This line throttles a freezer's liquid propane, about 5.5 kg/h, from 13 to 1.4 bar on its way from the drier to the heat exchanger, and gives heat to the cold return pipe over at least 1 m. From the cabinet's centre line, its front plane and the underside of its floor, the drier's sleeve opens to the left at 226 mm left, 410 mm back and 88 mm below, and the exchanger's sleeve opens forward at 268 mm left, 400 mm back and 114 mm up, both taking 8 mm of tube in a 2.6 mm bore. The return pipe, 8 mm thick, carries vapour down at 268 mm left and 230 mm back and is straight up to 1,135 mm, an accumulator 40 mm in diameter stands 330 mm back, and a floor slot of 62 × 14 mm runs from 214 to 276 mm left at 410 mm back; 2,000 cabinets a year are foamed round the line.

A long, fine bore makes the pressure drop without moving parts. I use copper capillary, 2.5 mm outside with a 0.8 mm bore and about 2.6 m long; that size is an estimate, and the flow is to be tested. Copper also solders well to the return pipe. A CNC bender shapes it in one piece, so only the exchanger's joint is in the foam.

From the drier it comes up through the slot, runs forward 80 mm above the floor's underside and climbs against the return pipe, touching it for about 1.02 m. The propane rises while the vapour falls, so the two are in counterflow. At 1,120 mm it turns back and descends at 280 mm back, midway between the return pipe and the accumulator's axis, to the exchanger's port. Folding it this way fits the length into the wall.

All of it lies in one upright plane except the 50 mm foot below the floor, which points at the drier and passes through the 62 mm slot. The bend radius is 8 mm.

The part in CadQuery (millimetres):

```python
"""High capillary. x runs right from the cabinet's centre line, y back from its front plane; the underside of its floor is z = 440."""

import cadquery as cq

COMPRESSORS = [(-150, 290), (-150, 580)]
SOCKET = 8
JOINT_Z = 352
RETURN_Y = -60
EXCHANGER_AT = (-289, 420, 640)
EXCHANGER_PORTS = (86, 21)
PORT = 12
WALL_X = EXCHANGER_AT[0] + EXCHANGER_PORTS[1]
BOTTOM_PORT = EXCHANGER_AT[2] - EXCHANGER_PORTS[0]
PORT_Y = EXCHANGER_AT[1] - PORT + SOCKET
FOOT = 50
BESIDE = (8 + 2.5) / 2
HIGH_Y = COMPRESSORS[0][1] + RETURN_Y
FEED_Y = 410


def drop(x, y, z):
    """Down through the floor, and a foot to the right."""
    return [(x, y, z), (x, y, JOINT_Z), (x + FOOT, y, JOINT_Z)]


HIGH_CAPILLARY = 2.5, 0.85, 8, [
    (WALL_X, PORT_Y - SOCKET, BOTTOM_PORT),
    (WALL_X, 280, BOTTOM_PORT),
    (WALL_X, 280, 1560),
    (WALL_X, HIGH_Y + BESIDE, 1560),
    (WALL_X, HIGH_Y + BESIDE, 520),
    *drop(WALL_X, FEED_Y, 520),
]


def pipe(d, wall, radius, corners):
    path = cq.Wire.makePolygon([cq.Vector(*c) for c in corners]).fillet(radius)
    return (
        cq.Workplane("XZ", origin=corners[0])
        .circle(d / 2)
        .circle(d / 2 - wall)
        .sweep(path)
    )


result = pipe(*HIGH_CAPILLARY)
```
